An ion gauge's case gets hot enough to burn, and this part keeps fingers off it. It also serves as the handle that turns the lock ring. Datum: the ring's shoulder z = 0, gauge toward +z; mm.
- Lock ring: seat 50 diameter, to z = 9. Two keys, 4 wide, 1 high and 5 long, stand at y = ±25. Four lugs, 5 wide and 1.65 high, stand at y = ±14.3 on both x sides, z = 4 to 7.5, flat toward the shoulder and sloped toward the gauge.
- Gauge: case 41.3 diameter, 44.5 over two ears, rim near z = 0. Cover at least 90 from the rim; the flange starts at z = 119.
- No opening may pass a 12 mm test finger, but 15 W (40 W at times) must escape to the air.
- Outside: within a 65 circle.
- Loads: 5 N m twist, 100 N pull toward +z.
- Snaps on and off by hand; V-0; 120 °C.

A long vented tube with snap features suits one moulding, here in flame-rated polycarbonate. It is 54.4 mm across and 104 mm long. The bore narrows from 50.4 to 48.6 mm, so that the long core draws out.

Two rows of seven slots, about 4.8 mm wide and 20 mm long, let warm air out. They face ±x, the way the split cavity opens, so they need no slides of their own.

Four tabs, 16 mm long, have windows that snap over the ring's lugs. They thin to 1.3 mm at the tip and spring out by about 0.96 mm. As a flat strip that is 1.5 × 0.96 × 1.8 / 12.2² = 1.7 % strain, to be confirmed by test. The lugs' flat sides hold the guard until the tabs are lifted by that 0.96 mm, and a plain tab end gives a finger nothing to lift by. So the end of each tab has a notch 8 mm wide and 1.5 mm high, which lets a thumbnail into the 0.8 mm gap behind it. A tab lifted alone drops back, as the other three hold the guard down. So two thumbnails lift both tabs on one x side while that side is rocked up onto its lugs, for which the play on the seat and keys leaves about 1 mm; then the other two are lifted and the guard is drawn off. The first mouldings must show that thumbnails can do it.

Two keyways take the twist instead of the tabs. At 5 N m each key carries 5,000 / (2 × 25.6) = 98 N on about 3.6 mm², or 27 MPa.

CAD program (build123d, mm):

```python
"""Guard. Here z = 0 lies 9 mm behind the ring's shoulder, the brief's datum."""

from math import cos, radians, sin, tan
from build123d import *

WALL, PLAY = 2, 0.2
DRAFT, FINE_DRAFT = 1, 0.5
RING_D = 50
BAND_L = 9
LUG_AT = 35
LUG_W = 5
LUG_Z = 13
LUG_L = 3.5
LUG_Y = RING_D / 2 * sin(radians(LUG_AT))
GUARD_D, GUARD_L, GUARD_Z = 54.4, 104, BAND_L + PLAY
SLOTS, SLOT_PITCH, SLOT_W, SLOT_L, SLOT_SLANT, SLOT_Y, SLOT_Z = 7, 11, 4.6, 20, 25, -7, 63.5
TAB_ARC, TAB_L, TAB_SLIT, TAB_TIP = 30, 16, 1, 1.3  # one slit runs 3 mm in under a warning label stuck on the outside
NAIL_W, NAIL_H = 8, 1.5  # a notch in each tab's end lets a thumbnail lift it off its lug
DOG_W, DOG_L, DOG_H = 4, 5, 1  # two keys take the locking twist past the tabs


def lean(height, angle=FINE_DRAFT):
    return height * tan(radians(angle))


def polar(radius, angle):
    return radius * cos(radians(angle)), radius * sin(radians(angle))


def turned(*profile):
    """A solid of revolution about z from (radius, z) corners."""
    with BuildPart() as solid:
        with BuildSketch(Plane.XZ):
            Polygon(*profile, align=None)
        revolve(axis=Axis.Z)
    return solid.part


def sectors(inner, outer, arc, at=0, count=2):
    """Evenly spaced sectors of a ring, the first centred on the angle at."""
    with BuildSketch() as sketch:
        with PolarLocations(0, count, at):
            Polygon((0, 0), polar(2 * outer, -arc / 2), polar(2 * outer, arc / 2), align=None)
        Circle(outer, mode=Mode.INTERSECT)
        Circle(inner, mode=Mode.SUBTRACT)
    return sketch.sketch


def guard_room():
    """The guard's bore with its keyways, and its four spring tabs: each thins toward its notched tip, between round-ended slits."""
    r, slit, end = RING_D / 2 + PLAY, TAB_SLIT / 2, TAB_L - TAB_SLIT / 2
    with BuildPart() as room:
        add(turned((0, GUARD_Z), (GUARD_D / 2 - TAB_TIP, GUARD_Z), (r - PLAY, GUARD_Z + TAB_L), (0, GUARD_Z + TAB_L)))
        with BuildSketch():
            add([sectors(r - WALL, GUARD_D, TAB_ARC, side * LUG_AT) for side in (1, -1)])
        extrude(amount=GUARD_L, mode=Mode.INTERSECT)
        with BuildSketch(Plane.XY.offset(GUARD_Z)):
            Circle(r)
        extrude(amount=GUARD_L, taper=FINE_DRAFT)
        with BuildSketch(Plane.XY.offset(GUARD_Z)):
            Rectangle(DOG_W + PLAY, RING_D + 2 * DOG_H + 0.3)
        extrude(amount=DOG_L + PLAY, taper=DRAFT)
        for at in (half + side * LUG_AT + edge * TAB_ARC / 2 for half in (0, 180) for side in (1, -1) for edge in (1, -1)):
            with BuildSketch(Plane((*polar(r - 1, at), GUARD_Z), polar(1, at + 90), polar(1, at))):
                Polygon((-slit - lean(end), 0), (slit + lean(end), 0), (slit, end), (-slit, end), align=None)
                with Locations((0, end)):
                    Circle(slit)
            extrude(amount=2 * WALL)
        for at in (half + side * LUG_AT for half in (0, 180) for side in (1, -1)):
            with BuildSketch(Plane((*polar(r - 1, at), GUARD_Z), polar(1, at + 90), polar(1, at))):
                Trapezoid(NAIL_W, NAIL_H, 80, align=(Align.CENTER, Align.MIN))
            extrude(amount=2 * WALL)
    return room.part


with BuildPart() as guard:
    with BuildSketch(Plane.XY.offset(GUARD_Z)):
        Circle(GUARD_D / 2)
    extrude(amount=GUARD_L)
    fillet(guard.edges().sort_by(Axis.Z)[-1], 1)
    add(guard_room(), mode=Mode.SUBTRACT)
    # Vent slots and the tabs' windows
    for side in (Plane.YZ, Plane.YZ.rotated((0, 0, 180))):
        with BuildSketch(side.offset(RING_D / 4)):
            with Locations((SLOT_Y, SLOT_Z)), GridLocations(0, SLOT_PITCH, 1, SLOTS):
                SlotOverall(SLOT_L, SLOT_W, rotation=-SLOT_SLANT)
            with Locations((0, LUG_Z + (LUG_L + PLAY) / 2)), GridLocations(2 * LUG_Y, 0, 2, 1):
                Rectangle(LUG_W + 2 * PLAY, LUG_L + PLAY)
        extrude(amount=RING_D / 3, taper=-FINE_DRAFT, mode=Mode.SUBTRACT)

result = guard.part
```
